Where a gantry's portal sits on a post, a part on the outside keeps the corner from opening.

- The post's wall and the portal's end plate lie flush, one above the other; both are 6 mm steel. Between them are the edges of two 12 mm flange plates, welded on flush. Post, portal and part are painted.
- Wall and end plate each have four M10 threads, 70 mm apart in height and 80 mm across. The two groups' centres are 160 mm apart.
- The groups are drilled in separate weldments, so expect them to be out of line by over a millimetre.
- At worst, the loaded beam opens the corner with 2.0 kN m, turning about the post's inner face 140 mm away.
- It is fitted once both are up, from a ladder, with one spanner.
- 80 a year.

Taking the corner moment alone, the plate is pulled with 2.0 kN m / 0.145 m = 14 kN. A flat S235 plate of 270 × 116 × 10 mm has 890 mm² left across a pair of holes, so the stress is only 16 MPa.

Fit matters more than strength. Eight holes have to meet threads in two separate weldments, so they are 13.5 mm wide for M10 bolts, with 1.75 mm of play all round. Flange bolts, 22 mm across the flange, cover them without loose washers, which suits work on a ladder.

The price of wide holes is that friction carries the load: about 3.5 kN a bolt at worst. On bare steel, with a friction of 0.2, that takes 3.5 kN / 0.2 = 17.5 kN of clamping from each bolt. Paint can halve the friction, and 35 kN is beyond the 34 kN proof load of an M10 bolt of class 8.8. Painted all over, the joint can't be trusted to hold, so the plate's back is masked before painting and stays bare. The same is asked of the post's and the portal's designers: an area of 274 × 120 mm across the corner, centred between the two groups of threads, masked before painting and with its weld seams ground flush. That is 2 mm more than the plate on every side, so that the plate doesn't ride on a rim of paint when it shifts by the holes' 1.75 mm. The strip left bare round it is painted once the bolts are tight. The threads are only 6 mm deep, so the tightening torque has to be settled by test.

The laser cuts outline and holes in one run. The plate is symmetrical, so either end can be up, but its bare face must go against the post and the portal.

The part in FreeCAD (millimetres):

```python
"""Splice plate."""

import FreeCAD as App
import Part
from FreeCAD import Vector

BOTH = (-1, 1)
CLEAR = {5: 5.5, 6: 6.6, 8: 9, 10: 11, 12: 13.5, 20: 22}  # clearance holes by thread
SPLICE, SPLICE_PITCH, SPLICE_GRID = (270, 116, 10), 160, (70, 80)


def grid(pitch):
    return [(i * pitch[0] / 2, j * pitch[1] / 2) for i in BOTH for j in BOTH]


def row(pitch, count=2):
    return [((k - (count - 1) / 2) * pitch, 0) for k in range(count)]


def plate(size, *holes):
    """Plate on z = 0; holes are (diameter, places)."""
    length, width, thickness = size
    body = Part.makeBox(length, width, thickness, Vector(-length / 2, -width / 2, 0))
    drills = [
        Part.makeCylinder(d / 2, thickness + 2, Vector(x, y, -1))
        for d, spots in holes
        for x, y in spots
    ]
    return body.cut(drills)


def splice_bolts():
    return [(middle + x, y) for middle, _ in row(SPLICE_PITCH) for x, y in grid(SPLICE_GRID)]


# The face on z = 0 is masked before painting: it lies bare against post and portal, and friction there carries the load
result = plate(SPLICE, (CLEAR[12], splice_bolts()))
Part.show(result)
```
